This gear sits on a servo motor's shaft and drives the large gear that turns a welding robot's turret. All distances run from the motor's mounting face.

- Shaft: 19 mm, ending at 45 mm, with a shoulder at 3.5 mm, a 6 mm key from 13 to 41 mm and an M6 thread in its end.
- Mating gear: 102 hardened teeth, module 1.5, 20°, 14 mm wide, from 30 to 44 mm. The centres are 99 mm apart.
- The motor is lowered into place with this gear already fitted, through a 54 mm bore.
- Torque: 6.3 N m in steady work, 18.9 N m at the peak, in both directions, at up to 4,100 rpm.
- It runs in grease that can't be changed often, so wear debris matters.
- 300 a year are needed.

Centres of 99 mm and module 1.5 leave 2 × 99 / 1.5 − 102 = 30 teeth. The tip circle is then 48 mm, which passes the 54 mm bore with 3 mm all round.

At the peak the teeth carry 18.9 / 0.0225 = 840 N. Over 14 mm of face that is 840 / (14 × 1.5) = 40 MPa before the form factor, so strength is easy and wear decides. I take 16MnCr5, turned, hobbed, case-hardened and ground. The teeth are cut 0.1 mm thin for backlash.

They are 16.5 mm wide and overlap the mating gear by 1 mm or more at each end, so motor position isn't critical. Behind them the body drops to a 32 mm hub, which gives the hob a way out and still leaves 3.7 mm over the keyway. The length of 42 mm puts the end 0.5 mm past the shaft, so an end washer clamps the pinion against the shoulder.

CAD program (CadQuery, mm):

```python
"""Pinion. z = 0 is the hub's end, on the shaft's shoulder, 3.5 mm from the motor's mounting face; z runs away from the motor."""

import math
import cadquery as cq

LEAD_IN = 0.5  # chamfer of seats, spigots and turned edges
KEYWAY = {3: (1.8, 1.4), 5: (3, 2.3), 6: (3.5, 2.8)}  # DIN 6885: depth in the shaft and in the hub
MAIN_MOTOR_SHAFT = 19
MAIN_MOTOR_KEY = 6  # width
PINION_TEETH = 30
SPUR_MODULE = 1.5
SPUR_BACKLASH = 0.1
PINION_LONG = 42
PINION_WIDE = 16.5
PINION_HUB_D = 32


def keyway(bore, wide, start, end):
    return (
        cq.Workplane("XY", origin=(0, 0, start))
        .box(bore / 2 + KEYWAY[wide][1], wide, end - start, centered=(False, True, False))
    )


def flank(teeth, module, backlash, steps=4):
    """Radius and half angle of an involute tooth, from root to tip."""
    pitch, angle = module * teeth / 2, math.radians(20)
    base, involute = pitch * math.cos(angle), lambda a: math.tan(a) - a
    low = max(base, pitch - 1.25 * module)
    radii = [pitch - 1.25 * module] * (low == base) + [low + (pitch + module - low) * k / steps for k in range(steps + 1)]
    return [(r, (math.pi * module / 2 - backlash) / (2 * pitch) + involute(angle) - involute(math.acos(min(base / r, 1)))) for r in radii]


def gear(teeth, start, length):
    side = flank(teeth, SPUR_MODULE, SPUR_BACKLASH)
    spot = lambda r, t: (r * math.cos(t), r * math.sin(t))
    profile = cq.Workplane("XY", origin=(0, 0, start)).moveTo(*spot(side[0][0], -side[0][1]))
    for k in range(teeth):
        t, onward = math.tau * k / teeth, math.tau * (k + 1) / teeth
        rise, fall = [spot(r, t - a) for r, a in side], [spot(r, t + a) for r, a in side[::-1]]
        profile = (
            profile.spline(rise[1:], includeCurrent=True)
            .lineTo(*fall[0])
            .spline(fall[1:], includeCurrent=True)
            .lineTo(*spot(side[0][0], onward - side[0][1]))
        )
    return profile.close().extrude(length)


PINION_D = SPUR_MODULE * (PINION_TEETH + 2)
BORE_R, HUB_R, TIP_R = MAIN_MOTOR_SHAFT / 2, PINION_HUB_D / 2, PINION_D / 2
SHOULDER = PINION_LONG - PINION_WIDE

# The half section of the turned blank, as (radius, z)
PINION = [
    (BORE_R + LEAD_IN, 0),
    (HUB_R - LEAD_IN, 0),
    (HUB_R, LEAD_IN),
    (HUB_R, SHOULDER - 1.5),
    (HUB_R + 1.5, SHOULDER),
    (TIP_R - LEAD_IN, SHOULDER),
    (TIP_R, SHOULDER + LEAD_IN),
    (TIP_R, PINION_LONG - LEAD_IN),
    (TIP_R - LEAD_IN, PINION_LONG),
    (BORE_R + LEAD_IN, PINION_LONG),
    (BORE_R, PINION_LONG - LEAD_IN),
    (BORE_R, LEAD_IN),
]

pinion = (
    cq.Workplane("XZ")
    .polyline(PINION)
    .close()
    .revolve(360, (0, 0), (0, 1))
    .intersect(gear(PINION_TEETH, -1, PINION_LONG + 2))
    .cut(keyway(MAIN_MOTOR_SHAFT, MAIN_MOTOR_KEY, 0, PINION_LONG))
)

result = pinion
```
